Job: press a meter wire against the underside of a copper bar and hold it for years without attention. Heights are from the wire's axis, y from the terminal's middle.
- Bar: 1 mm thick, underside z = 0.8; 7 wide to y = 13, then a tongue 2.9 wide.
- Wires: 1.5 to 4 mm², solid or stranded, up to 2.7 across, entering along y.
- Pull-out: 40, 50 and 60 N on 1.5, 2.5 and 4 mm².
- The clamping force must not pass through the plastic body.
- A screwdriver blade presses down near y = 11 with at most 75 N to open it by 2.7.
- Chamber: 7.3 wide (x = -3.6 to 3.7 from the terminal's middle, but beyond y = 14 only to 2.7), y = 0.4 to 15.7, z = -5 to 10.
- With no wire in, it must stay on the bar.
- Four per product, so 400,000 a year.

To keep the force out of the plastic, the spring closes on itself. Its heel and toe lie on top of the bar, and a window in its leg pulls the wire up from below. The toe narrows to 2.9 mm so that it reaches into the 3.2 mm window.

The window is 4.8 high: bar 1.0, toe 0.6 and wire 2.7 make 4.3. With no wire, its lower edge rests under the bar.

It is stamped from 0.6 mm stainless spring strip. The bow has an inside radius of 3.4, over five thicknesses. The strip is 7 wide there and tapers to 5.2 at the leg, which spreads the strain.

The model shows the spring free, not seated. Formed just to close on the bar, it would pinch the empty bar by only 0.2 mm, which at some 10 N per mm is 2 N. Back and leg are therefore formed 4.5° further shut. Over the 10 mm from the bow's centre to the window's edge that adds 0.8 mm, which makes 1.0 mm, or 10 N with no wire in.

With that preload, contact force is an estimated 25 to 38 N; without the 4.5° it would be some 8 N less. On 1.5 mm² friction holds 2 x 0.45 x 25 = 22 N of the 40 asked. The window's edge is therefore left as sheared, to bite the copper; a pull test must confirm it.

The model, in FreeCAD:

```python
"""Cage spring. Heel, bow, back and windowed leg as formed, free of the bar, about the bow's centre; the window's edge bites the wire."""

import math

import FreeCAD as App
import Part
from FreeCAD import Vector

ROOM_Y = 15.7
STRIP_W = 7
BAR_T = 1
BAR_Z = 0.8
TONGUE_W = 2.9
SPRING_T = 0.6
BOW_R = 3.4
BACK_L = 6.5
BACK_ANGLE = 9
CREST_R = 4
LEG_L = 5.9
LEG_W = 5.2
LEG_ANGLE = 5
HEEL_L = 8
TOE_L = 2.2
CAGE_W = 3.2
CAGE_H = 4.8
CAGE_R = 0.3
PINCH = 0.1
FREE_ANGLE = 4.5  # back and leg are formed this much further shut than they sit on the bar
BOW = Vector(0, 0, 0)
CREST = App.Rotation(Vector(1, 0, 0), -BACK_ANGLE).multVec(Vector(0, BACK_L, BOW_R - CREST_R))
BOW_Z = BAR_Z + BAR_T - PINCH + SPRING_T + BOW_R  # toe and window's edge pinch the empty bar


def polar(centre, radius, angle):
    """A point in the YZ plane, with the angle counted from +y towards +z."""
    a = math.radians(angle)
    return centre + Vector(0, radius * math.cos(a), radius * math.sin(a))


def strip_side(t):
    """Bow, back, crest and leg at the height t above the strip's inner side."""
    back = 90 - BACK_ANGLE
    bow = [polar(BOW, BOW_R + t, a) for a in (270 - FREE_ANGLE, (270 + back) / 2, back)]
    crest = [polar(CREST, CREST_R + t, a) for a in (back, (back - LEG_ANGLE) / 2, -LEG_ANGLE)]
    end = polar(crest[2], LEG_L, -90 - LEG_ANGLE)
    edges = [
        Part.Arc(*bow).toShape(),
        Part.LineSegment(bow[2], crest[0]).toShape(),
        Part.Arc(*crest).toShape(),
        Part.LineSegment(crest[2], end).toShape(),
    ]
    return edges, bow[0], end


r = BOW_R + SPRING_T / 2
wide = polar(BOW, r, 90 - BACK_ANGLE).y
narrow = polar(CREST, CREST_R + SPRING_T / 2, 90 - BACK_ANGLE).y

inner, inner_start, inner_end = strip_side(0)
outer, outer_start, outer_end = strip_side(SPRING_T)
ends = [
    Part.LineSegment(inner_start, outer_start).toShape(),
    Part.LineSegment(inner_end, outer_end).toShape(),
]
profile = Part.Face(Part.Wire(Part.sortEdges(inner + outer + ends)[0]))
profile.translate(Vector(-STRIP_W / 2, 0, 0))
spring = profile.extrude(Vector(STRIP_W, 0, 0))

# Back and heel narrow away from the bow, which spreads the strain
points = [(STRIP_W / 2, wide), (STRIP_W / 2, ROOM_Y), (LEG_W / 2, ROOM_Y), (LEG_W / 2, narrow)]
outline = Part.makePolygon([Vector(x, y, -ROOM_Y) for x, y in points + points[:1]])
waste = Part.Face(outline).extrude(Vector(0, 0, 2 * ROOM_Y))
spring = spring.cut(waste).cut(waste.mirror(Vector(0, 0, 0), Vector(1, 0, 0)))

window = Part.makeBox(CAGE_W, ROOM_Y, CAGE_H, Vector(-CAGE_W / 2, narrow, BAR_Z + PINCH - BOW_Z))
window = window.makeFillet(CAGE_R, [e for e in window.Edges if e.BoundBox.YLength > ROOM_Y / 2])
spring = spring.cut(window)

# So far back and leg lie as on the bar; this turn shuts them further and brings the bow's start to the heel
spring.rotate(BOW, Vector(1, 0, 0), FREE_ANGLE)

# The toe lies on the bar right into the window, so that no plastic carries the clamping force
points = [(STRIP_W / 2, 0), (TONGUE_W / 2, HEEL_L), (TONGUE_W / 2, HEEL_L + TOE_L)]
points += [(-x, y) for x, y in reversed(points)]
outline = Part.makePolygon([Vector(x, y, -r - SPRING_T / 2) for x, y in points + points[:1]])
toe = Part.Face(outline).extrude(Vector(0, 0, SPRING_T))

result = spring.fuse(toe).removeSplitter()
Part.show(result)
```
